In each lower leg of a walking robot a motor turns a crank, and this link passes the motion down to the ankle.

- Two parallel pins of 8 mm, 143.3 mm apart, one on the crank and one on the ankle.
- Each pin has a flanged bush, 10 mm outside, with a 1 mm flange and a body of 4.5 mm, to be pressed into the link.
- Beyond the flange, 4.9 mm are free up to the pin's head.
- Crank and ankle lever are both 33 mm long. The motor gives 36 N m at its peak. At the end of the ankle's travel the link stands 45° to the levers, so it pushes or pulls with 1.55 kN.
- The load reverses with every step.
- 1,800 a year, worked inside a cover.

With 4.9 mm between flange and pin head, the link is a flat bar 4 mm thick, milled from 7075-T6. It is 15 mm wide along its whole length, with round ends, so the outline is a simple pass of the cutter.

Two checks settle the section at 1.55 kN. In tension the eye is weakest: 2.5 mm of metal on each side of the 10 mm seat makes 20 mm², or 78 MPa. In compression the bar could buckle across its thin side. Taken as freely hinged over 143.3 mm it holds 2.7 kN, about 1.75 times the load.

Both seats are bored in one clamping, as their distance sets the ankle's angle and their parallel axes keep the bushes from binding. The bushes bring the sliding surface, so the aluminium itself never rubs on a pin.

CAD program (CadQuery, mm):

```python
"""Ankle rod."""

import math
import cadquery as cq

KNEE_X = 13
SHANK = 282
CALF_X = 6
CALF_Z = -140

BUSHES = {"Pivot": (8, 10, 5.5, 15)}  # bore, outside, length in all, flange
ANKLE_ROD = math.hypot(CALF_X + KNEE_X, CALF_Z + SHANK)
length = ANKLE_ROD
thick = 4
eye = 7.5
seat = BUSHES["Pivot"][1]

rod = (
    cq.Workplane("XY")
    .pushPoints([(length / 2, 0)])
    .slot2D(length + 2 * eye, 2 * eye)
    .extrude(thick)
    .faces(">Z")
    .workplane(origin=(0, 0, thick))
    .pushPoints([(0, 0), (length, 0)])
    .hole(seat)
)

result = rod
```
